Datum: outer face of the dome at the outlet, x across, y up the face, z outward; mm.
- Frames a water outlet of a pool cleaner and keeps its hinged flap captive. One at each end: 80,000 a year.
- Dome wall: 3.4 thick. Its window spans y −3 to 9.5 and is up to 74 wide. Notches at x ±16, 8.4 wide, reach y 12.75 above and −5.45 below at the inner face.
- Flap: about 80 wide, y −4.1 to 11.3. It turns on round stubs, 2.6 thick and 64 from end to end, with their axis at y 9.9, z 1.45. It opens outward by 78° and must stop there.
- Load: the jet, with a thrust of 2.7 N, pushes on the flap.
- Assembly: pushed on from outside, by hand and without tools, with the flap in place.
- Sun, chlorinated water, knocks against pool walls.

Fitting from outside without tools points to a snap-in frame. ASA suits the sun, and injection moulding forms frame and legs together.

The frame is 4 mm high and about 88 x 22 mm at its back. Its opening flares outward, so the flap can swing to 78 degrees before its top rib meets the frame. Notches in the back, 2.9 mm deep, take the flap's stubs. The dome closes them at the back, so the flap needs no pin. The sides of the opening slope: under the stubs, at y 8.6 and z 1.45, they alone would stand at x 32.2, but the stubs end at x 32, so nothing would carry them from below and an opened flap could drop out. In front only 0.3 mm would overlap them, and the side play can use that up. Both sides of the opening are therefore filled in to x 30, from y 6.9 upward and over the full 4 mm of height, with the notches cut into that. Each stub has a seat 2 mm long, of which the side play of 0.3 mm leaves at least 1.7. The flap has to make room for the seats: its designer is asked to cut it back, but not its stubs, to x 29.5 within 4.5 mm of its axis. The seats reach 3.9 mm from that axis, so the rest of the flap swings past them.

Four legs, 8 mm wide and 1 mm thick, reach through the dome's notches and hook behind the wall with 0.5 mm barbs and 0.2 mm of play. On a stiff frame such a short leg would strain by 1.5 x 1 x 0.5 / 3.6² = 6%, too much for ASA. The frame's long bars are therefore slender and bow inward with the legs. How often it can be refitted is to be tested.

The part in FreeCAD (millimetres):

```python
"""Bezel."""

import math
import FreeCAD as App
import Part
from FreeCAD import Vector

HULL_T = 3.4
DRAFT = 1
BEZEL_H = 4
BEZEL_FRONT = [(35.7, -6.8), (43.8, 0), (30, 14)]
BEZEL_BACK = [(36, -7.3), (44.8, 0), (31, 14.8)]
BEZEL_HOLE, BEZEL_MOUTH = [(34.5, -4.4), (41, 0.3), (27.8, 11.7)], [(34.7, -4.8), (42, 0.4), (30.2, 12.1)]  # it flares, so that the louvre can swing level
LEGS, LEG_W, LEG_T, BARB = [(16, 1), (-16, 1), (16, -1), (-16, -1)], 8, 1, 0.5  # (x, upper or lower)
LOUVRE_HINGE = (9.9, 1.45)
LOUVRE_STUB = 2.6
STUB_SEAT = (30.1, 7)  # beyond this x and y the sides of the opening are filled in


def inset(line, by):
    """A line moved inward in plan."""
    out = []
    for k, p in enumerate(line):
        q = line[(k + 1) % len(line)]
        a, b = (Vector(u.y - v.y, v.x - u.x, 0).normalize() for u, v in ((line[k - 1], p), (p, q)))
        out.append(p + (a + b) * (by / (1 + a.dot(b))))
    return out


def mirrored(half):
    return half + [(-x, y) for x, y in half[::-1]]


def lean(length, draft=DRAFT):
    return abs(length) * math.tan(math.radians(draft))


def drafted(w, l, tip, root):
    """A block along z, w by l at the tip, growing toward the root."""
    sections = []
    for z, grow in ((tip, 0), (root, lean(root - tip))):
        x, y = w / 2 + grow, l / 2 + grow
        sections.append(Part.makePolygon([Vector(-x, -y, z), Vector(x, -y, z), Vector(x, y, z), Vector(-x, y, z), Vector(-x, -y, z)]))
    return Part.makeLoft(sections, True, True)


def shape(points, r, grow=0, z=0):
    """A polygon with rounded corners (a radius for each), grown or shrunk all round."""
    points = inset([Vector(x, y, z) for x, y in points], -grow)
    arcs = []
    for k, (corner, radius) in enumerate(zip(points, r)):
        a = (points[k - 1] - corner).normalize()
        b = (points[(k + 1) % len(points)] - corner).normalize()
        half = a.getAngle(b) / 2
        reach = radius / math.tan(half)
        middle = corner + (a + b).normalize() * (radius / math.sin(half) - radius)
        arcs.append((corner + a * reach, middle, corner + b * reach))
    edges = []
    for k, arc in enumerate(arcs):
        edges.append(Part.Arc(*arc).toShape())
        edges.append(Part.LineSegment(arc[2], arcs[(k + 1) % len(arcs)][0]).toShape())
    return Part.Wire(edges)


def leg_edge(side):
    return BEZEL_HOLE[2 if side > 0 else 0][1]


def bezel_outline(points, z=0, grow=0):
    return shape(mirrored(points), [r + grow for r in (5, 1.2, 8, 8, 1.2, 5)], grow, z)


def stub_seats():
    """What fills the sides of the opening, to carry the louvre's stubs from below and in front."""
    x, y = STUB_SEAT
    return Part.makeCompound([drafted(10, 10, BEZEL_H + 1, -1).translated(Vector(side * (x + 5), y + 5, 0)) for side in (-1, 1)])


def stub_notches():
    """The room for the louvre's stubs in the back of the bezel."""
    return drafted(64.6, LOUVRE_STUB + 0.3, LOUVRE_HINGE[1] + LOUVRE_STUB / 2 + 0.15, -1).translated(Vector(0, LOUVRE_HINGE[0], 0))


bezel = Part.makeLoft([bezel_outline(BEZEL_BACK, 0, 0.01), bezel_outline(BEZEL_FRONT, BEZEL_H)], True, True)
opening = Part.makeLoft([bezel_outline(BEZEL_HOLE), bezel_outline(BEZEL_MOUTH, BEZEL_H)], True, True)
bezel = bezel.cut(opening.cut(stub_seats()))
bezel = bezel.cut(stub_notches())
for x, side in LEGS:  # snap legs; the slender bars bow in with them, which keeps the strain under 1%
    profile = [(0, 0), (LEG_T, 0), (LEG_T, -HULL_T - 0.2), (LEG_T + BARB, -HULL_T - 0.2), (LEG_T + BARB, -HULL_T - 0.7), (LEG_T, -HULL_T - 2.4), (0.1, -HULL_T - 2.4)]
    points = [Vector(x - LEG_W / 2, leg_edge(side) + side * u, v) for u, v in profile]
    leg = Part.Face(Part.makePolygon(points + points[:1])).extrude(Vector(LEG_W, 0, 0))
    bezel = bezel.fuse(leg)

result = bezel.removeSplitter()
Part.show(result)
```
